Design the trim for the upper side edges of a clear bench cabinet, where a 5 mm acrylic top panel lies on the upper edge of each side panel with their outer faces flush. It must cover this seam and help to tie the two panels together. Measured from the top panel's upper outer edge, the seam is 5 mm down and the front window's upper edge 12 mm down; in front the trim meets a frame that stands 8 mm above the top panel and 8 mm out from the side, and 214 mm behind that a post that also stands 8 mm out. Two go on each cabinet, 2,000 a year, and they are wiped with water and neutral detergent.

The seam needs a part that holds on to both panels, so the rail is an angle with a foot. It is extruded in ABS, which solvent cement joins to acrylic, and sawn to 214 mm, up to 0.5 mm short but never over, so that it goes in between frame and post.

A flange 2.5 mm thick lies 15 mm over the top panel and gives 15 × 214 = 3,210 mm² for cement. The outer wall hangs down 4.5 mm clear of the side panel, which leaves room for cement that has oozed from the seam. At its lower end a foot 2.5 mm high turns in to the side panel and is cemented there, 8 mm below the seam.

The rail ends 15.5 mm below the top panel's face, only 3.5 mm lower than the front window's upper edge, so it takes little from the side view. It stands 7 mm out and 2.5 mm up, within the frame's outline. Walls are 2.5 mm throughout for even cooling, and the outer corners are rounded to 1.2 mm.

CAD program (OpenSCAD, mm):

```openscad
// Top rail. x = 0 is the side panel's outer face, with +x outward; z = 0 is the
// rail's upper face, 2.5 mm above the top panel's; y = 0 is the middle of its length.

$fn = 96;

FRONT_END = 46;
TRIM_T = 7;
TRIM_WALL = 2.5;
RAIL_H = 18;
RAIL_W = 22;
POST_Y = 270;
POST_W = 20;
TRIM_L = POST_Y - POST_W / 2 - FRONT_END;
FILLET_R = 1.2;
eps = 0.01;

inner = TRIM_T - TRIM_WALL;
tip = TRIM_T - RAIL_W;

// Rectangle from corner a to corner b, its two corners on +x rounded
module right_rounded(a, b, r) {
    hull() {
        translate(a) square([b.x - a.x - r, b.y - a.y]);
        for (y = [a.y + r, b.y - r])
            translate([b.x - r, y]) circle(r);
    }
}

module profile() {
    difference() {
        right_rounded([tip, -RAIL_H], [TRIM_T, 0], FILLET_R);
        // Channel between the flanges
        right_rounded([tip - eps, TRIM_WALL - RAIL_H], [inner, -TRIM_WALL], FILLET_R);
        // The lower flange ends at x = 0
        translate([tip - eps, -RAIL_H - eps])
            square([-tip + eps, RAIL_H - TRIM_WALL + eps]);
    }
}

rotate([90, 0, 0])
    linear_extrude(height = TRIM_L, center = true)
        profile();
```
